A compressed-air actuator turns a pipeline valve by 90 degrees. Two of these pistons face each other in one cylinder and turn a pinion between them.

- Pinion: axis square to the bore's and crossing it, module 2.5, 16 teeth, 20 degrees, profile shift +0.3, face 40 mm. With the pistons together, a pinion tooth points squarely at each rack.
- Stroke 31.4 mm, plus 1.75 mm of adjustment at each end. The pistons must never touch.
- Bore 100 mm, honed up to 88.4 mm from the pinion's axis. Past 97 mm the caps leave 80 mm across, up to 125 mm.
- Air at up to 8 bar on either side, taken off 20 mm from the bore's axis.
- Carries an O-ring 94.5 x 3 mm and a guide band 100 x 97 x 4.8 mm. Between rack and bore lies a plate 36 mm long and 4.45 mm thick, with two 4.1 mm pegs 20 mm apart.
- Greased for life; 4,000 a year.

At 8 bar the head takes 0.8 × 7,854 = 6,280 N and passes it on 20 mm off its axis, so head and rack are one piece. Die-cast A380 gives a 5 mm head stiffened by a ring and two ribs, and three webs behind the rack. The rim, teeth, plate seat and peg holes are machined.

The rack's root bends one way when air opens the valve and the other when it shuts it. It therefore blends into the head with a 10 mm radius on the tooth side and 2 mm on the flanks.

With the head's face 42 mm from the pinion's axis, the 80 mm rack ends 4 mm short of the opposite head. Adjustment takes 3.5 mm of that. The O-ring sits 11.5 mm behind the face and travels to 42 + 31.4 + 1.75 + 11.5 = 86.7 mm, still in the honed bore.

The plate's seat lies 45.5 mm off the bore's axis. Its peg holes, 48 and 68 mm from the head, centre the plate on the tooth contact's travel. Tooth wear at 8 bar is to be tested.

The model, in CadQuery:

```python
"""Piston. The origin is on the bore's axis, in the head's face towards the pinion.

X points away from the pinion, whose axis runs along Z at x = -42 with the pistons together.
"""

from math import pi, radians, tan
import cadquery as cq

MODULE = 2.5
CYL_D = 100
PINION_TEETH, PINION_SHIFT, RACK_W, BACKLASH = 16, 0.3, 40, 0.2
PINION_R = MODULE * PINION_TEETH / 2
RACK_Y = PINION_R + PINION_SHIFT * MODULE
HEAD_X, HEAD_T, RACK_L, BACK_Y, GUIDE_X, GUIDE_PEGS = 42, 16, 80, 45.5, -58, (-10, 10)


def ring(inner, outer, start, end):
    return cq.Workplane("YZ", origin=(start, 0, 0)).circle(outer / 2).circle(inner / 2).extrude(end - start)


def seal_groove(bore, cord, squeeze=0.2):
    """Root diameter and width of the groove in a shaft for an O-ring."""
    return bore - 2 * cord * (1 - squeeze), round(1.3 * cord, 1)


def drafted(section, length, draft):
    """The wires of a section across X, drawn out along X and narrowing by the draft angle."""
    inset = -abs(length) * tan(radians(draft))
    shift = cq.Location((length, 0, 0))
    return cq.Workplane("XY").newObject([
        cq.Solid.makeLoft([wire, wire.offset2D(inset, "intersection")[0].moved(shift)])
        for wire in section.vals()
    ])


def across(sketch):
    """A sketch in XY, extruded across the whole rack."""
    return cq.Workplane("XY", origin=(0, 0, -RACK_W)).placeSketch(sketch).extrude(2 * RACK_W)


PISTON_D, GRIP_D, GRIP_L = CYL_D - 0.4, 76, 9
PISTON_GROOVES = [(4.5, CYL_D - 3.1, 5), (11.5, *seal_groove(CYL_D, 3, 0.15))]  # guide band, O-ring
RACK_GAPS = [k * pi * MODULE - HEAD_X for k in range(-5, 3)]
RACK_TIP, RACK_ROOT = RACK_Y - MODULE, RACK_Y + 1.25 * MODULE
HEEL_R, HEEL_SIDE_R, DIMPLE_R = 10, 2, 4.5  # the rack blends into the head, where it bends both ways; a dimple cores the junction


def rack_gaps(floor, width):
    """The gaps between the teeth, from a floor of that width at that distance from the pinion's axis."""
    flare = 8 * tan(radians(20))
    return across(
        cq.Sketch()
        .push([(x, -floor) for x in RACK_GAPS])
        .polygon([(-width / 2, 0), (width / 2, 0), (width / 2 + flare, 8), (-width / 2 - flare, 8), (-width / 2, 0)])
    )


def piston_casting(stock=0):
    """A slide forms the rack, with stock on its teeth."""
    r, grip, floor, tips = PISTON_D / 2 + stock, GRIP_D / 2, 1 - RACK_ROOT, 0.6 - RACK_TIP
    head = (
        cq.Sketch()
        .polygon([(0, 0), (r + stock, 0), (r, HEAD_T), (45, HEAD_T), (44.3, 5), (grip + 0.6, 5), (grip, HEAD_T + GRIP_L),
                  (grip - 3, HEAD_T + GRIP_L), (grip - 4, 5), (0, 5), (0, 0)])
        .vertices(cq.selectors.BoxSelector((grip - 5, 4, -1), (45, 6, 1)))
        .fillet(1.5)
    )
    piston = cq.Workplane("ZX").placeSketch(head).revolve(360, (0, 0, 0), (0, 1, 0))

    back, side = -RACK_ROOT - 5, RACK_W / 2 + 1  # three webs stiffen the rack
    half = [(floor + HEEL_R, side - 2), (-RACK_ROOT, side), (1.5 - BACK_Y, side), (0.5 - BACK_Y, side - 6.5), (back, side - 6.5), (back, 4), (-BACK_Y - 1.5, 4)]
    webs = cq.Workplane("YZ").polyline(half + [(y, -z) for y, z in reversed(half)]).close()
    piston = (
        piston.union(drafted(webs, -RACK_L, 0.7))
        .edges()
        .filter(lambda e: abs(e.Center().x) < 0.01 and abs(e.Center().z) > side - 2)
        .fillet(HEEL_SIDE_R)
    )

    # ribs carry the head's load over to the rack
    ribs = cq.Workplane("YZ", origin=(4, 0, 0)).rarray(1, 19, 1, 2).rect(GRIP_D - 5, 4.5)
    piston = piston.union(drafted(ribs, HEAD_T + GRIP_L - 5, 1.5))
    piston = piston.cut(cq.Workplane("XY", origin=(5.5, -RACK_ROOT - 1, 0)).sphere(DIMPLE_R))

    teeth = (
        cq.Sketch()
        .polygon([(0, 0), (-RACK_L, 0), (-RACK_L, tips), (-19.5, tips), (-18, floor), (0, floor), (0, 0)])
        .vertices(cq.selectors.NearestToPointSelector((0, floor, 0)))
        .fillet(HEEL_R)
        .reset()
        .vertices(cq.selectors.NearestToPointSelector((-18, floor, 0)))
        .fillet(HEEL_SIDE_R)
    )
    return piston.cut(across(teeth)).cut(rack_gaps(-floor, 1.6))


piston = piston_casting()
for x, root, width in PISTON_GROOVES:
    piston = piston.cut(ring(root, CYL_D + 2, x - width / 2, x + width / 2))

piston = piston.cut(rack_gaps(RACK_ROOT, pi * MODULE / 2 + BACKLASH / 2 - 2.5 * MODULE * tan(radians(20))))
for y in (-RACK_TIP, -BACK_Y - 5):
    piston = piston.cut(
        cq.Workplane("XY", origin=(-10 - RACK_L, y, 0)).box(RACK_L, 5, 2 * RACK_W, centered=(False, False, True))
    )

piston = piston.cut(
    cq.Workplane("XZ", origin=(GUIDE_X, -BACK_Y, 0))
    .pushPoints([(x, 0) for x in GUIDE_PEGS])
    .circle(4 / 2)
    .extrude(-6)
)

result = piston
```
